A belt drive on the left cheek of a robot's forearm needs a lid that keeps out weld spatter and knocks. Pulleys stand 8 mm proud of the milled rim on which the lid sits. The rim follows the cheek, from a 50 mm radius round the wrist axis back to about 397 mm behind it, and the cheek is nowhere more than 130 mm high. Eight M4 threads lie, from that axis (forward, up), at (28, 33), (25, -35), (-140, 58), (-147, -26), (-269, 71), (-282, -32), (-389, 40) and (-383, -44) mm. The forearm enters narrow frames, so the lid may stand no more than 20 mm above the rim. 500 a year.

Room is the issue: the pulleys take 8 mm, and every millimetre above them widens the forearm. I leave 1.5 mm over the pulleys and 3.5 mm of wall, so the outer face lies 13 mm above the rim; raised ribs and a crease add 1.2.

The lid follows the cheek's outline and is sand cast in A356. Aluminium stands up to spatter that would burn into a plastic hood, and casting gives bevelled edges and screw bosses in one piece at 500 a year. Only the rim and the screw holes are milled; the rest is painted.

Eight round bosses of 13 mm carry the screws straight down to the rim, so tightening doesn't bend the thin face. The heads sit in 8 mm counterbores, 4 mm below the surface, where they can't catch on a frame.

CAD program (build123d, mm):

```python
"""Left cover. x runs forward, with the wrist axis at 790; y runs out from the middle of the forearm, with the rim at 61; z runs up from the wrist axis."""

import math
from collections import namedtuple
from build123d import *

UP = (0, 0, 1)
LEFT = (0, 1, 0)
RIGHT = (0, -1, 0)
FRONT = (1, 0, 0)
Hub = namedtuple("Hub", "u v r")
Seat = namedtuple("Seat", "name on d height rough keep fit", defaults=(0, 0, False))
Flat = namedtuple("Flat", "name on long wide height corner", defaults=(8,))
Holes = namedtuple("Holes", "name on spots d depth kind sink way", defaults=("clear", None, 0))
PITCH = {2.5: 0.45, 3: 0.5, 4: 0.7, 5: 0.8, 6: 1, 8: 1.25, 10: 1.5, 12: 1.75}
CLEARANCE = {2.5: 2.9, 3: 3.4, 4: 4.5, 5: 5.5, 6: 6.6, 8: 9, 12: 14}
LEAD_IN = 0.6
STOCK = 2.5  # left on castings where they are machined
DRAFT = 1.5


def face(way, x=0, y=0, z=0):
    """The plane through a point that looks along way."""
    return Plane(origin=(x, y, z), x_dir=LEFT if way[0] else FRONT, z_dir=way)


def side(y):
    """The plane at y, with u forward and v up."""
    return face(RIGHT, y=y)


def block(u0, u1, v0, v1, r):
    return [(u1, v1, r), (u0, v1, r), (u0, v0, r), (u1, v0, r)]


def lean(height, angle=DRAFT):
    return abs(height) * math.tan(math.radians(angle))


def outline(shape, inset=0, least=1):
    """A closed wire, anticlockwise through corners (u, v, radius) and round hubs, moved inward by inset."""
    if len(shape) == 1:
        return Wire.make_circle(shape[0].r - inset, face(UP, shape[0].u, shape[0].v))
    nodes = [(Vector(n[0], n[1]), n.r if isinstance(n, Hub) else 0) for n in shape]
    sides = []
    for (a, ra), (b, rb) in zip(nodes, nodes[1:] + nodes[:1]):
        normal = math.atan2((b - a).Y, (b - a).X) - math.acos((ra - rb) / (b - a).length)
        sides.append((normal, a.X * math.cos(normal) + a.Y * math.sin(normal) + ra - inset))
    bends = []
    for node, (a, da), (b, db) in zip(shape, sides[-1:] + sides[:-1], sides):
        turn = (b - a) % math.tau
        if isinstance(node, Hub):
            u, v, r, turn = node.u, node.v, node.r - inset, turn - math.tau * (node.r < 0)
        else:
            turn -= math.tau * (turn > math.pi)
            r = math.copysign(node[2] and max(node[2] - math.copysign(1, turn) * inset, least if turn > 0 else 1), turn)
            u = ((da - r) * math.sin(b) - (db - r) * math.sin(a)) / math.sin(turn)
            v = ((db - r) * math.cos(a) - (da - r) * math.cos(b)) / math.sin(turn)
        bends.append([Vector(u + r * math.cos(t), v + r * math.sin(t)) for t in (a, a + turn / 2, a + turn)])
    edges = []
    for bend, following in zip(bends, bends[1:] + bends[:1]):
        if (bend[0] - bend[2]).length > 1e-6:
            edges.append(Edge.make_three_point_arc(*bend))
        edges.append(Edge.make_line(bend[2], following[0]))
    return Wire(edges)


def tapered(on, sections, edges=(0, 0)):
    """A loft through (height over the plane, shape, inset), with its first and last rim rounded."""
    solid = Solid.make_loft([on.offset(h) * outline(shape, inset, max(edges) + 1) for h, shape, inset in sections], ruled=True)
    for (h, _, _), radius in zip((sections[0], sections[-1]), edges):
        if radius:
            end = [f for f in solid.faces() if abs(on.to_local_coords(f.center()).Z - h) < 1e-4 and abs(f.normal_at().dot(on.z_dir)) > 0.9999]
            solid = solid.fillet(radius, end[0].edges())
    return solid


def drafted(shape, on, low, high, angle=DRAFT, edges=(0, 0), inset=0):
    """A shape pulled from the parting plane to low and high, narrowing both ways by the draft."""
    return tapered(on, [(h, shape, inset + lean(h, angle)) for h in sorted({low, 0, high})], edges)


def cone(on, r, height, angle=DRAFT):
    """A drafted boss or pocket that stands on the plane."""
    return Solid.make_cone(r, r - lean(height, angle), height, on)


def prism(shape, on, height, inset=0):
    return Solid.extrude(on * Face(outline(shape, inset)), on.z_dir * height)


def turned(profile, on=Plane.XY):
    """A solid of revolution about the plane's normal, from corners (r, z) or (r, z, radius)."""
    section = Face(outline([(*p, 0)[:3] for p in profile]) if any(len(p) > 2 for p in profile) else Wire.make_polygon(profile))
    return Solid.revolve(Plane.XZ * section, 360, Axis.Z).moved(on.location)


def pilot_drill(holes):
    """Diameter and depth of the drill that goes before a reamer or a tap."""
    if holes.kind == "reamed":
        return holes.d - 0.2, holes.depth + 1
    return holes.d - PITCH[holes.d], max(holes.depth + 3 * PITCH[holes.d], holes.way)


def machine(features):
    """Cuts seats, flats and holes out of the part that is being built."""
    for f in features:
        if isinstance(f, Seat):
            r, k, c = f.d / 2, f.keep / 2, LEAD_IN
            mouth = [(r, f.height - c), (r + c, f.height), (r + c, f.height + STOCK)] if f.fit else [(r, f.height)]
            add(turned([(k, 0), (r, 0), *mouth, (k, mouth[-1][1])], f.on), mode=Mode.SUBTRACT)
        elif isinstance(f, Flat):
            add(prism(block(-f.long / 2, f.long / 2, -f.wide / 2, f.wide / 2, f.corner), f.on, f.height), mode=Mode.SUBTRACT)
        else:
            steps = [*([f.sink] if f.sink else []), (f.d, f.depth), *([pilot_drill(f)] if f.kind in ("tapped", "reamed") else [])]
            wall = [p for (d, depth), top in zip(steps, [0] + [s[1] for s in steps]) for p in ((d / 2, -top), (d / 2, -depth))]
            with Locations(f.on), Locations(*f.spots):
                add(turned([(0, 0), *wall, (0, wall[-1][1])]), mode=Mode.SUBTRACT)


FOREARM_LENGTH = 790
RIM = 61
NOSE_R, COVER_OUT, COVER_WALL, COVER_SCREW_SEAT, BOSS_R = 50, 74, 3.5, 66, 6.5
FOREARM_SHAPE = [(393, 46, 10), (399, -53, 10), (600, -28, 400), Hub(FOREARM_LENGTH, 0, NOSE_R), (508, 80, 200), (446, 81, 30)]
CREASE = [Hub(535, -12, 9), Hub(595, -18, -31), Hub(822, 6, 9), Hub(595, -18, 49)]
COVER_SPOTS = [(401, 40), (521, 71), (650, 58), (818, 33), (815, -35), (643, -26), (508, -32), (407, -44)]


def cheek(way, out, x=0, z=0):
    """The plane on the right or left cheek, so far out from the middle."""
    return face(way, x, way[1] * out, z)


def on_cheek(way, spots):
    return [(u, -way[1] * v) for u, v in spots]


def screw_bosses(on, low, high, angle, r=BOSS_R):
    return [cone(on.shift_origin(on.from_local_coords(spot)).offset(low), r, high - low, angle) for spot in COVER_SPOTS]


def cover_features(way):
    back = RIGHT if way == LEFT else LEFT
    return [Flat("rim", face(back, 617, way[1] * RIM, 14), 466, 152, STOCK),
            Holes("screws", cheek(way, COVER_OUT + 1), on_cheek(way, COVER_SPOTS), CLEARANCE[4], COVER_OUT + 1 - RIM, sink=(8, COVER_OUT + 1 - COVER_SCREW_SEAT))]


def on_side(way, right_hand):
    return right_hand if way == RIGHT else right_hand.mirror(Plane.XZ)


def cover_outside(way):
    ribs = [((452, 14), (472, 34)), ((466, 8), (502, 42)), ((488, 10), (526, 48)), ((416, -21), (424, -21)), ((438, -22), (446, -22)), ((460, -22), (468, -22))]
    with BuildPart() as part:
        add(tapered(side(0), [(RIM - STOCK, FOREARM_SHAPE, -0.1), (COVER_OUT - 4, FOREARM_SHAPE, 0.6), (COVER_OUT, FOREARM_SHAPE, 5)]))
        add([drafted([Hub(*a, 3.5), Hub(*b, 3.5)], side(0.5 - COVER_OUT), 0, 1.7, 40) for a, b in ribs])
        add(drafted(CREASE, side(0.5 - COVER_OUT), 0, 1.7, 78))
    return on_side(way, part.part)


def cover_room(way, boss=BOSS_R):
    with BuildPart() as part:
        add(tapered(side(0), [(RIM - STOCK, FOREARM_SHAPE, COVER_WALL + 0.3), (COVER_OUT - 6, FOREARM_SHAPE, COVER_WALL + 0.8), (COVER_OUT - COVER_WALL, FOREARM_SHAPE, 7)]))
        add(screw_bosses(side(0), RIM - STOCK - 1, COVER_OUT, -2, boss), mode=Mode.SUBTRACT)
    return on_side(way, part.part)


outside = cover_outside(LEFT)
room = cover_room(LEFT)
features = cover_features(LEFT)

with BuildPart() as part:
    add(outside)
    if room:
        add(room, mode=Mode.SUBTRACT)
    machine(features)

result = part.part
```
